Keep spray and waves out of a survey boat's battery hatch: that is this seal's whole task. It lies on the hatch's coaming, and a 3 mm plastic lid closes on it.

- Reference outline, half of it, as distance ahead of the hinge and half-width: 282, 56; 230, 140; 180, 160; 71, 181; 18, 135. Corners are rounded 32 mm, the one at 180 by 200 mm.
- The hatch opening lies 16 mm inside that outline. Outside the outline the lid's corners are sunk for its knobs.
- The coaming's flat land is about 10 mm wide at its narrowest.
- The gap is 6 mm near the knobs and up to about 7.3 mm between them, where lid and coaming bow apart.
- At least a fifth of squeeze must remain everywhere, without forcing the lid up further.
- Sun, salt water, long periods shut.

The uneven gap sets the thickness. A 10 mm sponge is squeezed by 40 % at 6 mm and still by 27 % at 7.3 mm. An 8 mm one would keep only 9 % there.

So much squeeze calls for a very soft material, or the seal itself would bow the lid. I take extra-soft closed-cell EPDM sponge, which doesn't soak up water and stands weather. Creep over a long time shut will take some of the squeeze, and that has to be tested.

The strip is 8 mm wide and starts 2 mm outside the opening. That fills the narrow land at the sides and keeps the sponge 6 mm inside the outline, clear of the sunk corners. It is cut from sheet in one closed piece, so there is no joint to leak.

CAD program (build123d, mm):

```python
"""Fore gasket. x runs aft from the boat's bow, and the hinge lies at x = 470; z = 0 is the underside, on the coaming."""

import math
from build123d import *

LID_BELLY = (290, 170)
LID_FACETS = [((188, 56), (240, 146)), ((399, 181), (455, 135))]  # the lines beyond which the lid's corners are sunk
GASKET_W = 8
FORE_GASKET_T = 10


def rounded(points, inset=0.0):
    """A face through corners (u, v) or (u, v, radius), set in by inset."""
    corners = [Vector(*p[:2]) for p in points]
    turn = math.copysign(1, sum(a.cross(b).Z for a, b in zip(corners, corners[1:] + corners[:1])))
    spans = []
    for k, (corner, point) in enumerate(zip(corners, points)):
        a, b = (corner - corners[k - 1]).normalized(), (corners[(k + 1) % len(corners)] - corner).normalized()
        corner += Vector(-a.Y - b.Y, a.X + b.X) * (turn * inset / (1 + a.dot(b)))
        radius = max(point[2] - inset * turn * math.copysign(1, a.cross(b).Z), 0) if len(point) > 2 else 0
        leg = radius * abs(a.cross(b).Z) / (1 + a.dot(b))
        spans.append((corner - a * leg, a, corner + b * leg))
    edges = []
    for k, (start, way, end) in enumerate(spans):
        edges += [Edge.make_line(spans[k - 1][2], start)] if (start - spans[k - 1][2]).length > 1e-6 else []
        edges += [Edge.make_tangent_arc(start, way, end)] if (end - start).length > 1e-6 else []
    face = Face(Wire(edges))
    return face if face.normal_at().Z > 0 else -face


def both_sides(points):
    """Corners on the starboard side, and back along the port side."""
    return [*points, *[(p[0], -p[1], *p[2:]) for p in reversed(points)]]


def hatch_plan(inset):
    """The fore hatch, inside the lid's sunk corners."""
    (a, b), (c, d) = LID_FACETS
    return rounded(both_sides([(*a, 32), (b[0], b[1] - 6, 32), (LID_BELLY[0], LID_BELLY[1] - 10, 200), (c[0], c[1], 32), (d[0] - 3, d[1], 32)]), inset)


with BuildPart() as gasket:
    extrude(hatch_plan(14 - GASKET_W) - hatch_plan(14), FORE_GASKET_T)

result = gasket.part
```
